Round carriers ride on a flat belt, 25 wide and 1 thick, between two rails. Design the outer one; its section should also serve the opposite rail, so about 400 m a year are needed, 200 pieces of this rail.

Measure from the deck's top and from the lane's middle. The belt's top runs at 63. A carrier's base is 30 across and 13 high, its neck 24; it weighs 70 g with its tube and must not tip. Guides continue the lane at both ends, 997 apart, with their wall at 15.5 and the underside of their lip at 76.8.

The deck has M4 threads at 30 from the middle, and spacers with M4 threads meet the rail's inner face at height 50. Both sit 150 and 420 to each side of the rail's centre. Clamps pass over the rail at height 90. Spills and wiping are normal.

One section has to carry the belt, guide the base and hold it down, over about 400 m a year. That pays for an extrusion die; the rail is then only sawn, drilled and anodised.

The inner face stands 15.5 from the lane's middle, in line with the end guides, so a 30 mm base has 0.5 mm each side. A ledge at height 62 reaches in to 4 mm from the middle and carries the belt. Above it a lip at 76.8 leaves 0.8 mm over the base, and its edge at 12.5 clears the neck by 0.5.

The web is 4 mm thick, with a foot out to 36 for the deck screws and a flange on top; the rail is 83 high, below the clamps. Four 4.5 mm holes in the foot and four in the web match the threads. The length of 996 leaves 0.5 mm at each end.

The part in FreeCAD (millimetres):

```python
"""Outer rail."""

import FreeCAD as App
import Part
from FreeCAD import Vector

DECK_Z = 772
BELT_Z = 835
BELT_T = 1
LANE_HALF, LIP_HALF, RAIL_WEB, RAIL_TOP, RAIL_Z = 15.5, 12.5, 4, 25, 855
RAIL_FOOT, RAIL_SCREW_Y, RAIL_SCREWS = 36, 30, (-420, -150, 150, 420)
RAIL_SPACER_Z = 822
WHEEL_X = 525
RAIL_SHORT = 58
RAIL_BEYOND = 4  # with the two sizes above, it makes the rail 996 long, 1 less than the end guides stand apart
RAIL_L = 2 * WHEEL_X - RAIL_SHORT + RAIL_BEYOND
CARRIER_BASE = 13
CLEAR = {3: 3.4, 4: 4.5, 5: 5.5, 6: 6.6, 8: 9, 10: 11, 12: 13}
X, Y, Z = Vector(1, 0, 0), Vector(0, 1, 0), Vector(0, 0, 1)


def holes(shape, points, way, diameter, depth):
    return shape.cut([Part.makeCylinder(diameter / 2, depth, Vector(*p), way) for p in points])


BED_Z, LIP_Z = BELT_Z - BELT_T, BELT_Z + CARRIER_BASE + 0.8
RAIL_SECTION = [(y, z - DECK_Z) for y, z in (
    (LANE_HALF, DECK_Z), (RAIL_FOOT, DECK_Z), (RAIL_FOOT, DECK_Z + 4), (LANE_HALF + RAIL_WEB, DECK_Z + 4), (LANE_HALF + RAIL_WEB, RAIL_Z - 4),
    (RAIL_TOP, RAIL_Z - 4), (RAIL_TOP, RAIL_Z), (LIP_HALF, RAIL_Z), (LIP_HALF, LIP_Z), (LANE_HALF, LIP_Z),
    (LANE_HALF, BED_Z), (4, BED_Z), (4, BED_Z - 3), (LANE_HALF, BED_Z - 4))]


def lane_rail(length):
    """A ledge carries the belt, and a lip keeps the carriers' bases down."""
    points = [Vector(-length / 2, y, z) for y, z in RAIL_SECTION]
    rail = Part.Face(Part.makePolygon(points + points[:1])).extrude(X * length)
    rail = holes(rail, [(x, RAIL_SCREW_Y, 0) for x in RAIL_SCREWS], Z, CLEAR[4], 4)
    return holes(rail, [(x, LANE_HALF, RAIL_SPACER_Z - DECK_Z) for x in RAIL_SCREWS], Y, CLEAR[4], RAIL_WEB)


result = lane_rail(RAIL_L)
Part.show(result)
```
